Cover the upright fin of a flapping-wing robot that flies at up to 4 m/s. The fin's frame is made of carbon rods, with the rudder's pivot as datum. A 2 mm keel runs level, 11 mm up, and ends 365 mm behind. A 2 mm spar rises from 7 mm behind and 14 mm up to its end, 296 mm behind and 214 mm up. A thin strut joins them 255 mm behind, through two fittings that are flush with the rods on the side to be covered. The rudder's solid root fills the first 28 mm. Air presses with about 0.4 N on the whole fin, from either side. Mass so far aft must be least. Five are wanted a year.

The load is tiny and the mass counts, so the skin is a single layer of ripstop nylon, whose grid stops a tear from running after a crash. It is cut flat, since the frame lies in one plane, and bonded to one side of the rods and the flush fittings. A sleeve round each rod would need sewing and more cloth.

For least mass the ripstop is a light one of about 40 g/m², 0.1 mm thick at most, and the skin weighs 1.5 g. Woven nylon 0.3 mm thick weighs about 200 g/m², which would make some 7 g.

The outline has four straight edges. Along spar and keel the cloth goes about 1 mm past the rods' axes, so it covers the crest where the glue sits without curling round. The front edge starts 28.5 mm behind the pivot, half a millimetre clear of the solid root. The rear edge runs straight from rod end to rod end: a bulging one would flutter without a batten, and a hollow one would give area away. This leaves about 0.037 m² of fin.

The model, in build123d:

```python
"""Fin skin. x forward, y up."""

import math
from build123d import *

PLATE = 1.5
CLOTH = 0.1  # ripstop nylon of about 40 g/m²
RUDDER_BLADE = (28, 5)
FIN_FOOT = (-7, 14)
FIN_TOP = (-296, 214)
FIN_TAIL = (-365, 11)


def outline(corners):
    """The face inside a ring of corners (x, y) or (x, y, radius); radii shrink where two would overlap."""
    points, count = [Vector(*c[:2]) for c in corners], len(corners)
    ways = [(points[(k + 1) % count] - points[k]).normalized() for k in range(count)]
    room = [(points[(k + 1) % count] - points[k]).length for k in range(count)]
    turns = [math.acos(max(-1, min(1, ways[k - 1].dot(ways[k])))) for k in range(count)]
    asked = [(c[2] if len(c) > 2 else 0) * math.tan(turn / 2) for c, turn in zip(corners, turns)]
    reach = list(asked)
    for k in sorted(range(count), key=lambda k: asked[k]):
        for side, other in ((k, (k + 1) % count), (k - 1, k - 1)):
            reach[k] = min(reach[k], max(room[side] - reach[other], min(asked[k], room[side] / 2)))
    edges = []
    for k in range(count):
        start, end, following = points[k] - ways[k - 1] * reach[k], points[k] + ways[k] * reach[k], points[(k + 1) % count] - ways[k] * reach[(k + 1) % count]
        if reach[k] > 1e-6:
            edges.append(Edge.make_tangent_arc(start, ways[k - 1], end))
        if (following - end).length > 1e-6:
            edges.append(Edge.make_line(end, following))
    face = Face(Wire(edges))
    return face if face.normal_at().Z > 0 else -face


def flat_plate(edge, windows=(), holes=(), thickness=PLATE):
    """A plate on z = 0 with its windows and its holes (x, y, diameter)."""
    with BuildPart() as plate:
        with BuildSketch():
            add(outline(edge))
            for window in windows:
                add(outline(window), mode=Mode.SUBTRACT)
            for x, y, d in holes:
                with Locations((x, y)):
                    Circle(d / 2, mode=Mode.SUBTRACT)
        extrude(amount=thickness)
    return plate.part


FIN_ANGLE = math.degrees(math.atan2(FIN_TOP[1] - FIN_FOOT[1], FIN_FOOT[0] - FIN_TOP[0]))

x = -RUDDER_BLADE[0] - 0.5
rise = FIN_FOOT[1] + (FIN_FOOT[0] - x) * math.tan(math.radians(FIN_ANGLE))

result = flat_plate([(x, FIN_TAIL[1] - 1), (x, rise + 1), (FIN_TOP[0], FIN_TOP[1] + 1), (FIN_TAIL[0], FIN_TAIL[1] - 1)], thickness=CLOTH)
```
